First link of a palletizing robot, from shoulder to elbow. Datum: shoulder axis and middle plane; z to the elbow, x forward, y left.
- Elbow axis at z = 1,120. The forearm's hub, 260 wide, turns there on tapered bearings, 80 x 125 x 29, with seals 100 x 120 x 8. A lever starts at y = 208.
- Left, y = 187: reducer output, pilot 220, 24 M12 on 184, six M16 on 108, a 12 dowel; 17.5 kN m peak.
- Right: a crank's hub runs in a bearing 240 x 300 x 28. Its arm swings behind, at y = -77 to -37.
- Cheeks stand at y = ±225 and reach up to a radius of 205 about the shoulder axis; what stands out further sideways must pass over them.
- Fixed buffers meet the arm at y = -260: front x = 98, z = 221; rear x = -25, z = 234.
- Two 22 mm buffers on its back stop the crank (x = -80, z = 300, y = -57) and a rod (x = -177, z = 626, y = 0).
- A 27 mm conduit runs inside.
- 200 a year.

The arm is bent and twisted at once and must hide a conduit, so a closed box is right. I cast it in ductile iron round one long core, with 16 mm side walls. It is 428 wide at the shoulder and narrows by 2.8 a side every 100 mm.

The foot is a fork with inner faces at y = -112 and 140, open to the rear for the crank. Its outer faces stand at ±221, 4 clear of the cheeks. The left ear bolts to the reducer. With 70 kN in each M12 and friction of 0.15, that ring alone holds 24 x 70 x 0.15 x 0.092 = 23 kN m, against the peak of 17.5. The right ear takes the large bearing in a recess.

At the top, two ears 272 apart hold the elbow's bearings and seals in stepped bores. Cast blocks on the right side meet the fixed buffers; a rib and a braced post carry the two at the back. A hand hole above them gives access to the conduit.

The part in CadQuery (millimetres):

```python
"""Lower arm."""

import math
import cadquery as cq

ARM_LENGTH = 1120
CRANK_LENGTH, CRANK_ANGLE = 550, 7  # the forearm's tail has the same
DRAFT, LEAD_IN, EDGE_BREAK = 1, 1, 0.5
PLAY = 0.04
PRESS = 0.02
PITCH = {4: 0.7, 6: 1, 8: 1.25, 10: 1.5}  # ISO 261, 273 and 4762
PILOT = {4: 3.3, 6: 5, 8: 6.8, 10: 8.5}
CLEAR, SEAT = {12: 13.5, 16: 17.5}, {12: 20, 16: 26}
HOLD_D = 8.5  # reamed holes for the fitted bolts that hold a casting on the machine's table and locate it alike from both sides
ZERO_D, CLOCK_D, CLOCK_DEPTH = 8, 12, 18  # H7 holes for the pin that masters an axis, and for the dowel that clocks a link on its reducer
SLOT_RUN = 2  # a pilot or a first dowel locates a piece; the dowel that clocks it stands in a slot toward that, so much longer than wide
ELBOW_OUTER, ELBOW_SLEEVE, ELBOW_SEAL_D, ELBOW_SEAL = 125, 100, 120, 8
ELBOW_SLOT, ELBOW_FACE, ELBOW_CAP, ELBOW_SCREW, ELBOW_PCD = 136, 188, 196, 10, 168
LIP = 5
LIP_GAP = 3
J2_PILOT = 220
J2_OUTER_PCD, J2_INNER_PCD, J2_INNER_ANGLES = 184, 108, (45, 75, 165, 195, 285, 315)
PILOT_H = 5  # height of the outputs' pilots
BUFFER_H = 22
ARM_SIDE = [(0, 0, 187), (-217, 880, 400), (48, 1135, 78), (0, ARM_LENGTH, 106), (-232, 900, -200), (-133, 256, -100)]
ARM_ROOM = [(152, 110, 14), (152, 640, 14), (58, 880, 14), (-1, 890, 14), (-1, 110, 14)]
ARM_FEED_PAD, ARM_FEED_W = [(-22, 90, 5), (15, 195, 5), (-22, 195, 5)], 58  # inside, from the fold buffer's rib to the side wall, where its riser stands
ARM_SLOT = [(-160, 955, 30), (50, 885, -40), (222, 625, 30), (260, 1270, 30), (-160, 1270, 30)]
ARM_MOUTH = [(-220, -220, 20), (220, -220, 20), (220, 50, 20), (0, 215, 20), (-220, 280, 20)]
ARM_HALF, ARM_TAPER, ARM_WALL, ARM_FACE, FOOT_R = 214, 0.028, 16, 221, 181
ARM_EARS = (-112, 140)  # inner faces of the foot
HUB_FACE, DISH_D = 192, 310  # the left ear is dished for the reducer
ARM_STOPS, ARM_STOP_Y = [[(73, 203, 7), (91, 196, 7), (91, 240, 7), (73, 240, 7)], [(-18, 215, 7), (42, 211, 7), (36, 236, 7), (-18, 244, 7)]], -300
ARM_STOP_WEB = [(30, 216, 6), (80, 205, 6), (80, 231, 6), (30, 231, 6)]  # it props the front stop against the rear one
ARM_ANGLES, ARM_BACK, FOLD_BUFFER, FOLD_RIB = (70, 160), -33, (-58, 300), (80, 180)  # the rib under the fold buffer, which stops the crank: high, half wide
J2_ZERO, J3_ZERO = (8, -265, 249), (50, 98)  # with the arm upright and the forearm level, pins pass from here into the cheek and the forearm
J3_LUG_Y, GAUGE_SCREWS, FOOT_LUG = -170, [(28, 228), (4, 220)], (168, -39)
CRANK_BEARING = (240, 300, 28)
RETAINER_D = 338
RETAINER_SUNK = 33
RETAINER_PCD = 320
CRANK_WEB = (-77, -37)
ROD_SIDE = [(0, 0, 64), (222, 340, -300), (222, ARM_LENGTH - 340, -300), (0, ARM_LENGTH, 64), (90, ARM_LENGTH - 355, 330), (90, 355, 330)]
HAND_COVER = (130, 130)
HAND_HOLE = (90, 80)
HAND_SCREWS = (110, 110)
X, Y, Z = cq.Vector(1, 0, 0), cq.Vector(0, 1, 0), cq.Vector(0, 0, 1)
SIDES = (-1, 1)  # right, left


def polar(radius, angle):
    return radius * math.cos(math.radians(angle)), radius * math.sin(math.radians(angle))


def xz(point, y=0):
    return cq.Vector(point[0], y, point[1])


OUTPUT_Y = HUB_FACE - PILOT_H
EARTH_SEAT = (0, ARM_EARS[1], 122)


def outline(circles, inset=0):
    """A belt of lines and arcs round the circles."""
    rings = [(x, y, r - inset) for x, y, r in circles]
    spans = []
    for (ax, ay, ra), (bx, by, rb) in zip(rings, rings[1:] + rings[:1]):
        way = math.atan2(by - ay, bx - ax) + math.asin((ra - rb) / math.hypot(bx - ax, by - ay))
        u, v = math.sin(way), -math.cos(way)
        spans.append(((ax + u * ra, ay + v * ra), (bx + u * rb, by + v * rb)))
    sketch = cq.Workplane("XY").moveTo(*spans[0][0])
    for (_, end), (following, _) in zip(spans, spans[1:] + spans[:1]):
        sketch = sketch.lineTo(*end).tangentArcPoint(following, relative=False)
    return sketch.close()


def oblong(width, height, radius, x=0, y=0):
    return [(x + u * (width / 2 - radius), y + v * (height / 2 - radius), radius) for u, v in ((-1, -1), (1, -1), (1, 1), (-1, 1))]


def corners(size):
    return [(u * size[0] / 2, v * size[1] / 2) for u in SIDES for v in SIDES]


def on(at, out):
    """The plane at a point, with its normal out of the metal."""
    return cq.Plane(at, Y if abs(out.x) > 1e-6 else X, out)


def prism(plane, circles, height, edge=0, draft=DRAFT, fall=0, inset=0):
    """An outline drawn up from a plane with draft; its top has rounded edges, and falls by so much a mm in y."""
    body = outline(circles, inset).extrude(height + (40 if fall else 0), taper=draft)
    if fall:
        top = cq.Plane((0, 0, height), (1, 0, 0), (0, fall, 1))
        body = body.cut(cq.Workplane(top).box(4000, 4000, 200, centered=(True, True, False)))
    if edge:
        body = body.faces(">Z").edges().fillet(edge)
    return body.val().moved(cq.Location(plane))


def relief(circles, y0, y1, edge=0, **form):
    """A side outline drawn from y0 to y1, narrowing toward y1."""
    body = prism(cq.Plane.XZ((0, y0, 0)), circles, abs(y1 - y0), edge, **form)
    return body if y1 < y0 else body.mirror("XZ", (0, y0, 0))


def slab(circles, y0, y1, edge=0, **form):
    """A side outline drawn both ways from the mould's parting."""
    middle = (y0 + y1) / 2
    return cq.Workplane(obj=relief(circles, middle, y0, edge, **form)).union(relief(circles, middle, y1, edge, **form)).val()


def boss(at, out, diameter, height, draft=DRAFT):
    """A round boss whose face lies at a point."""
    if not draft:
        return cq.Solid.makeCylinder(diameter / 2, height, cq.Vector(at), -out)
    slope = math.tan(math.radians(draft))
    return cq.Solid.makeCone(diameter / 2, diameter / 2 + height * slope, height, cq.Vector(at), -out)


def turned(profile):
    """A profile of (diameter, z) revolved about z."""
    return cq.Workplane("XZ").polyline([(d / 2, z) for d, z in profile]).close().revolve(360, (0, 0, 0), (0, 1, 0)).val()


def circle(at, out, pcd, count, start=0):
    """Points on a pitch circle: so many at even steps, or at the angles listed."""
    angles = count if isinstance(count, tuple) else [start + 360 * k / count for k in range(count)]
    return [on(at, out).toWorldCoords(polar(pcd / 2, a)) for a in angles]


def bore(at, out, d, depth, through=False):
    """A bore with its lead-in."""
    end = -depth - (1 if through else 0)
    return turned([(0, 0), (d + 2 * LEAD_IN, 0), (d, -LEAD_IN), (d, end), (0, end)]).moved(cq.Location(on(at, out)))


def drilled(at, out, *steps):
    """A row of holes, stepped by (diameter, depth)."""
    profile, z = [(0, 0)], 0
    for d, depth in steps:
        profile, z = profile + [(d, z), (d, -depth)], -depth
    hole = turned(profile + [(0, z)])
    return [hole.moved(cq.Location(on(p, out))) for p in at]


def tapped(at, out, size, depth):
    return drilled(at, out, (size, depth), (PILOT[size], depth + 3 * PITCH[size]))


def clear(at, out, size, depth, sunk):
    return drilled(at, out, (SEAT[size], sunk), (CLEAR[size], depth))


def dowel_slot(at, out, along, d, depth):
    """A slot that a dowel slips into."""
    plane = cq.Plane(at, along, -out)
    ends = [(s * SLOT_RUN / 2, 0, (d + PLAY) / 2) for s in SIDES]
    slot = cq.Workplane(obj=prism(plane, ends, depth, draft=0))
    return slot.union(prism(plane, ends, EDGE_BREAK, draft=45, inset=-EDGE_BREAK)).val()


def ear_bores(s):
    """Stepped bores for bearing and seal in an ear of the elbow's fork."""
    centre = (0, ARM_LENGTH)
    lip = ELBOW_SLOT + LIP
    step = lip + ELBOW_SEAL + 1
    return [
        bore(xz(centre, s * ELBOW_FACE), Y * s, ELBOW_OUTER - PRESS, ELBOW_FACE - step),  # bearing seat
        bore(xz(centre, s * step), Y * s, ELBOW_SEAL_D, step - lip),  # seal step
        bore(xz(centre, s * lip), Y * s, ELBOW_SLEEVE + 2 * LIP_GAP, LIP, True)]  # lip


def cap_screws(s):
    return tapped(circle((0, s * ELBOW_FACE, ARM_LENGTH), Y * s, ELBOW_PCD, 6, 30), Y * s, ELBOW_SCREW, 2 * ELBOW_SCREW + 4)


def hold_down(points, y, depth):
    return drilled([xz(p, y) for p in points], Y * math.copysign(1, y), (HOLD_D, depth))


def hand_seat(seat):
    """The flat seat round a hand hole; its plane's x runs along the conduit."""
    return prism(cq.Workplane(seat).workplane(offset=-14).plane, oblong(*HAND_COVER, 10), 14, draft=0, inset=-2)


def hand_hole(seat):
    return prism(cq.Workplane(seat).workplane(offset=-32).plane, oblong(*HAND_HOLE, 12), 33, draft=0, inset=1)


def hand_screws(seat):
    return tapped([seat.toWorldCoords(p) for p in corners(HAND_SCREWS)], seat.zDir, 6, 24)


def output_screws():
    """The two rings of screws on a shoulder reducer's output."""
    ear, depth = (0, ARM_EARS[1], 0), OUTPUT_Y - ARM_EARS[1]
    return [*clear(circle(ear, -Y, J2_OUTER_PCD, 24), -Y, 12, depth, 18),
            *clear(circle(ear, -Y, J2_INNER_PCD, J2_INNER_ANGLES), -Y, 16, depth, 18)]


RETAINER_Y = RETAINER_SUNK - ARM_FACE
FOOT_BRACKET_SCREWS = (-14, 14)
ARM_HAND_HOLE = cq.Plane((ARM_BACK - 3, -25, 800), -Z, -X)
CRANK_PARTING = sum(CRANK_WEB) / 2
STRETCHED_EYE = polar(CRANK_LENGTH, 90 + ARM_ANGLES[1] + 1 - CRANK_ANGLE)  # from the elbow
STRETCH_BUFFER = (round(STRETCHED_EYE[0] + ROD_SIDE[0][2] + BUFFER_H), round(STRETCHED_EYE[1]) + ARM_LENGTH)
ARM_BUFFERS = [xz(FOLD_BUFFER, CRANK_PARTING), xz(STRETCH_BUFFER)]
ARM_HOLD = [(10, z) for z in (330, 575, 820)]


def lower_arm_bores():
    return [
        bore((0, HUB_FACE, 0), Y, J2_PILOT, PILOT_H),  # output pilot
        *ear_bores(-1), *ear_bores(1),
        bore((0, -ARM_FACE, 0), -Y, RETAINER_D + 2, RETAINER_SUNK),  # retainer recess
        bore((0, RETAINER_Y, 0), -Y, CRANK_BEARING[1] - PRESS, CRANK_BEARING[2])]  # crank bearing seat


def lower_arm_holes():
    return [
        dowel_slot((J2_INNER_PCD / 2, OUTPUT_Y, 0), Y, X, CLOCK_D, CLOCK_DEPTH),  # output dowel
        *output_screws(), *cap_screws(-1), *cap_screws(1),
        *tapped(circle((0, RETAINER_Y, 0), -Y, RETAINER_PCD, 8), -Y, 6, 14),  # retainer screws
        *tapped([(0, ARM_EARS[1], z) for z in FOOT_BRACKET_SCREWS], -Y, 10, 26),  # bracket screws
        *hand_screws(ARM_HAND_HOLE),
        *tapped([EARTH_SEAT], -Y, 6, 12),  # earth screw
        *tapped(ARM_BUFFERS, -X, 10, 20),  # buffer studs
        *drilled([J2_ZERO], Z, (ZERO_D, 45)),  # J2 zero
        *tapped([(x, ARM_STOP_Y, z) for x, z in GAUGE_SCREWS], -Y, 8, 12),  # gauge screws
        *tapped([(J3_ZERO[0] + s * 15, J3_LUG_Y, ARM_LENGTH + J3_ZERO[1] - s * 8) for s in SIDES], -Y, 4, 8),  # guard screws
        *drilled([(J3_ZERO[0], J3_LUG_Y, ARM_LENGTH + J3_ZERO[1])], -Y, (ZERO_D, -J3_LUG_Y - ELBOW_SLOT)),  # J3 zero
        *hold_down(ARM_HOLD, -ARM_HALF, 45), *hold_down(ARM_HOLD, ARM_HALF, 45)]


def lower_arm_skin():
    skin = cq.Workplane(obj=slab(ARM_SIDE, -ARM_HALF, ARM_HALF, 16, fall=ARM_TAPER))
    for s in SIDES:
        skin = skin.union(boss((0, s * ARM_FACE, 0), Y * s, 2 * FOOT_R, 30))
        skin = skin.union(boss((0, s * ELBOW_FACE, ARM_LENGTH), Y * s, ELBOW_CAP + 2, 22))
    for stop in ARM_STOPS:
        skin = skin.union(relief(stop, -195, ARM_STOP_Y, 4))
    x, z = STRETCH_BUFFER
    return (
        skin.union(relief(ARM_STOP_WEB, -195, ARM_STOP_Y + 12, 3))
        .union(hand_seat(ARM_HAND_HOLE))
        .union(slab(oblong(40, FOLD_RIB[0], 5, FOLD_BUFFER[0] + 20, FOLD_BUFFER[1]), -FOLD_RIB[1], FOLD_RIB[1], 4, draft=0))
        .union(slab([(x + 5, z - 34, 5), (ARM_BACK + 10, z - 34, 5), (ARM_BACK + 10, z + 34, 5), (x + 5, z + 34, 5)], -12, 12, 4, draft=0))
        .union(prism(cq.Plane.XY((0, 0, z - 11)), [(x + 7, -32, 5), (ARM_BACK + 10, -175, 5), (ARM_BACK + 10, 175, 5), (x + 7, 32, 5)], 22, draft=0))
        .union(boss(xz(STRETCH_BUFFER), -X, 72, 18, 0))
        .union(relief([(20, 1205, 8), (85, 1195, 8), (62, 1226, 8), (36, 1228, 8)], -ELBOW_SLOT, J3_LUG_Y, 4))  # lug for J3's pin
    )


def lower_arm_rooms():
    feed_pad = prism(cq.Plane.XY((0, 0, FOLD_BUFFER[1] - FOLD_RIB[0] / 2)), ARM_FEED_PAD, ARM_FEED_W, draft=0)
    room = cq.Workplane(obj=slab(ARM_ROOM, ARM_WALL - ARM_HALF, ARM_HALF - ARM_WALL, 10, draft=0, fall=ARM_TAPER))
    mouth = cq.Workplane(obj=slab(ARM_MOUTH, *ARM_EARS, 14, draft=0))
    return [room.cut(boss((0, 250, 0), Y, 380, 500, 0)).cut(feed_pad),
            mouth.cut(relief(oblong(20, 26, 5, *FOOT_LUG), ARM_EARS[1] + 2, ARM_EARS[1] - 8, 3)),
            slab(oblong(170, 160, 14, 75, 180), ARM_EARS[0] + 6, ARM_EARS[1] - 6, 10, draft=0),
            slab(ARM_SLOT, -ELBOW_SLOT, ELBOW_SLOT, 26, draft=0), slab(oblong(130, 150, 20, 85, 875), -95, 45, 16, draft=0), hand_hole(ARM_HAND_HOLE),
            boss((0, HUB_FACE, 0), -Y, DISH_D, ARM_FACE - HUB_FACE + 1, 5), boss((0, -ARM_FACE, 0), -Y, 284, ARM_FACE + ARM_EARS[0] + 1, 0)]


part = lower_arm_skin()
for tool in lower_arm_rooms() + lower_arm_bores():
    part = part.cut(tool)

result = cq.Workplane(obj=part.val().cut(*lower_arm_holes()).clean())
```
